Six of these per machine, 360 a year, hold down the lid of an outdoor electronics and battery hull.

Each sits in a 4 mm steel ledge. The 2 mm lid is fixed by an M6 × 12 screw from above. A foam strip, 6 mm thick when free, seals the lid and must be squeezed to 4 mm every time, however hard the screw is turned. The strip's edge runs 10 mm from the screw's axis, on the hull's inner side, so the screw is outside the seal while the space under the ledge is inside it. No water may get through.

At the middle screw a fan's body lies 16 mm below the ledge's underside.

The part has two jobs besides holding a thread: it stops the lid at the right height, and it keeps the screw hole from becoming a leak.

It is a 14 mm round of S235, sawn to 20 mm. Welded through a hole in the ledge, it stands 4 mm proud, so the lid lands on steel with the foam squeezed by a third. Below the ledge it hangs 12 mm, which leaves 4 over the fan.

The hole is blind. The M6 thread is 12 deep and the screw uses 10 of it. The drill's point ends at 16.5, which leaves 3.5 mm of solid floor. I tap it after welding, so heat and spatter can't spoil the thread.

At 14 mm across, it keeps 3 mm from the foam's edge. The weld must run all round, or water gets into the hull between the boss and the ledge. It goes on the ledge's underside, where the bead can't reach the foam.

CAD program (CadQuery, mm):

```python
"""Lid boss."""

import cadquery as cq

LID_BOSS_D, LID_BOSS_L, LID_TAP, LID_PILOT = 14, 20, 12, 15  # blind, so that no screw hole passes the seal

r = LID_BOSS_D / 2

# The half section (r, z) of a turned piece.
result = (
    cq.Workplane("XZ")
    .polyline([(0, -LID_BOSS_L), (r, -LID_BOSS_L), (r, 0), (3, 0), (3, -LID_TAP), (2.5, -LID_TAP), (2.5, -LID_PILOT), (0, -LID_PILOT - 1.5)])
    .close()
    .revolve(360, (0, 0), (0, 1))
)
```
